The case holds a drone's cell and lets a child change it. Datum: bay floor at the pack's front face, mid-plane, y to the tail.

- Bay: 19.5 wide. Two rails above have undersides at z 10.1 and inner faces at x ±3.75; the deck is at z 11.9. Each rail has a barb reaching in to x ±3.05, front face at y 46.85. The body ends at y 49.6.
- Cell: 17 × 30 × 7.5, plus 0.5 in width and length. A foam pad between cell and lid is squeezed to 0.7 and lets the cell swell.
- Protection board: 17 × 7 × 0.8, upright across the pack, with a 6 × 4 socket 4.2 deep ahead of it, centred at z 5.9. Two 3 mm nickel strips at x ±4 join it to the cell.
- A separate lid closes the top.

Plugging and pulling: up to 15 N. Releasing the pack may take a finger force of 5 N at most. 100,000 a year.

The latch has to bend at every change, so the case is PP and the latch is moulded on. The box is 37.6 mm long with 0.75 mm walls. A 0.95 mm partition behind the protection board takes the plugging force and keeps it off the cell; two ribs ahead of the board take the pull.

Two wings run back from the rear wall, 8.4 mm high and tapering from 1.35 to 0.9 mm so that they bend evenly. Each carries a tooth that catches 0.6 mm behind a barb. I estimate a pinch of 3 to 4 N to free them, to be tested.

A tongue between the wings stops them after 1 mm of travel at the tooth. With PP at 1300 MPa that takes about 5.9 N at the fingers, 11 mm from the root: 65 N mm over 2.6 mm³, or 25 MPa, which PP survives. The teeth are free before that, at 0.6 mm and about 3.5 N. The wings' flared tips let the same grip pull the pack out.

CAD program (CadQuery, mm):

```python
"""Battery case. Drawn in the drone's coordinates: the brief's datum lies at y -14.3, z 5.8."""

import math
import cadquery as cq

PLAY = 0.05  # round a piece that is trapped between two others
PACK_WALL, PACK_FRONT, PACK_REAR, PACK_Z, PACK_H, PACK_W = 0.75, -14.3, 23.3, 5.9, 9.7, 19.1
PACK_DRAFT, LID_Z = 0.55, PACK_Z + PACK_H - PACK_WALL
SOCKET = (6, 4.2, 4)
PIN_Z = 11.7
GUARD_BOARD, TAB, TAB_X, TAB_Z = (17, 0.8, 7), (3, 0.15, 3), 4, 10.7
GUARD_Y = PACK_FRONT + SOCKET[1]
PARTITION_Y, PARTITION_T = GUARD_Y + GUARD_BOARD[1], 0.95
CELL_Y = (PARTITION_Y + PARTITION_T + PACK_REAR - PACK_WALL) / 2
WING_X, WING_ROOT, WING_TIP, WING_BOTTOM, WING_MID, WING_T, WING_TIP_T = 3.7, 23.8, 35, 6.4, 11, 1.35, 0.9
TOOTH_Y = 32.4
TOOTH_L = 2.4
TOOTH_RAMP = 2
TOOTH_TOP = 17.3
LATCH_TRAVEL, LATCH_STOP_T = 1, 1.2  # at the tooth, until the wing meets the tongue between the two
LATCH_BEND = round(math.degrees(math.atan(LATCH_TRAVEL / (TOOTH_Y - WING_ROOT))), 1)


def tan(degrees):
    return math.tan(math.radians(degrees))


def drafted(x0, x1, y0, y1, z0, z1, draft):
    """A block that has these sizes at z0 and narrows toward z1."""
    return (
        cq.Workplane("XY", origin=((x0 + x1) / 2, (y0 + y1) / 2, z0))
        .rect(abs(x1 - x0), abs(y1 - y0))
        .extrude(z1 - z0, taper=draft)
    )


def pack_outline(inset, z):
    """The pack's drafted outline at a height."""
    lean = (LID_Z - z) * tan(PACK_DRAFT)
    return (
        cq.Sketch()
        .rect(PACK_W + 0.16 - 2 * (inset + lean), PACK_REAR - PACK_FRONT - 2 * (inset + lean))
        .vertices()
        .fillet(max(1.3 - inset - lean, 0.2))
        .reset()
    )


def pack_form(wall=0.0):
    return (
        cq.Workplane("XY", origin=(0, (PACK_FRONT + PACK_REAR) / 2, PACK_Z + wall))
        .placeSketch(pack_outline(wall, PACK_Z + wall))
        .extrude(LID_Z - PACK_Z - wall, taper=-PACK_DRAFT)
    )


def socket_notch():
    return drafted(-SOCKET[0] / 2 - PLAY, SOCKET[0] / 2 + PLAY, PACK_FRONT - 1, PACK_FRONT + 1.5, PIN_Z - SOCKET[2] / 2, LID_Z + 1, -3)


def wing_inside(y):
    """The x of a wing's inner face. The wing tapers, so that it bends evenly."""
    return WING_X - WING_T + (WING_T - WING_TIP_T) * (y - WING_ROOT) / (WING_TIP - WING_ROOT)


floor, rib_top = PACK_Z + PACK_WALL, PACK_Z + PACK_WALL + GUARD_BOARD[2]

# with half of the root plate, and a flared tip for the fingers
plan = cq.Sketch().polygon([
    (-1, PACK_REAR - 0.4),
    (WING_X, PACK_REAR - 0.4),
    (WING_X, TOOTH_Y + 0.6),
    (WING_X + 0.7, WING_TIP - 0.5),
    (WING_X + 0.7, WING_TIP),
    (wing_inside(WING_TIP) + 0.5, WING_TIP),
    (wing_inside(TOOTH_Y + 1), TOOTH_Y + 1),
    (wing_inside(WING_ROOT + 0.3), WING_ROOT + 0.3),
    (wing_inside(WING_ROOT) - 0.3, WING_ROOT),
    (-1, WING_ROOT),
    (-1, PACK_REAR - 0.4),
])
middle = cq.Workplane("XY", origin=(0, 0, WING_MID)).placeSketch(plan)
upper = middle.extrude(TOOTH_TOP - WING_MID, taper=PACK_DRAFT)
lower = middle.extrude(WING_MID - WING_BOTTOM, taper=PACK_DRAFT).mirror("XY", (0, 0, WING_MID))
side = (
    cq.Workplane("YZ")
    .polyline([
        (PACK_REAR - 1, WING_BOTTOM),
        (WING_TIP - 1.5, WING_BOTTOM),
        (WING_TIP + 0.1, WING_BOTTOM + 1.6),
        (WING_TIP + 0.1, LID_Z - 1.6),
        (WING_TIP - 1.5, LID_Z),
        (TOOTH_Y + 0.02, LID_Z),
        (TOOTH_Y, TOOTH_TOP),
        (TOOTH_Y - TOOTH_L, TOOTH_TOP),
        (TOOTH_Y - TOOTH_L - TOOTH_RAMP, LID_Z),
        (PACK_REAR - 1, LID_Z),
    ])
    .close()
    .extrude(WING_X + 2)
)
# the tooth's flank leans in as far as the wing bends, so that only its heel rides over the barb
toe = TOOTH_Y - TOOTH_L - TOOTH_RAMP - 0.2
flank = (
    cq.Workplane("XY", origin=(0, 0, LID_Z))
    .polyline([(WING_X, TOOTH_Y), (WING_X - (TOOTH_Y - toe) * tan(LATCH_BEND), toe), (WING_X, toe)])
    .close()
    .extrude(TOOTH_TOP - LID_Z)
)
wing = upper.union(lower).intersect(side).cut(flank)
wings = wing.union(wing.mirror("YZ"))

# the tongue on which the pinched wings stop
stop = wing_inside(TOOTH_Y) - LATCH_TRAVEL
tongue = (
    cq.Workplane("XY", origin=(0, 0, WING_MID))
    .polyline([
        (0, PACK_REAR),
        (stop - 0.4, PACK_REAR),
        (stop, TOOTH_Y - 1),
        (stop, TOOTH_Y),
        (stop - 0.4, WING_TIP),
        (0, WING_TIP),
    ])
    .mirrorY()
    .extrude(LATCH_STOP_T / 2, both=True)
)

case = (
    pack_form()
    .faces("<Z")
    .edges()
    .chamfer(0.4)
    .union(wings)
    .union(tongue)
    .cut(pack_form(PACK_WALL))
)

# The protection board stands in a slot: a partition behind it takes the plugging force and stops the cell, two ribs ahead of it take the unplugging pull
partition = drafted(-PACK_W / 2 + 0.3, PACK_W / 2 - 0.3, PARTITION_Y, PARTITION_Y + PARTITION_T, floor, rib_top, PACK_DRAFT)
for x in (-TAB_X, TAB_X):
    partition = partition.cut(
        drafted(x - TAB[0] / 2 - 0.3, x + TAB[0] / 2 + 0.3, GUARD_Y, CELL_Y, TAB_Z - TAB[2] / 2 - 0.3, rib_top, -1)
    )
case = case.union(partition)
for s in (1, -1):
    case = case.union(drafted(s * 5, s * 5.95, PACK_FRONT + 0.3, GUARD_Y - 0.1, floor, rib_top, PACK_DRAFT))

result = case.cut(socket_notch())
```
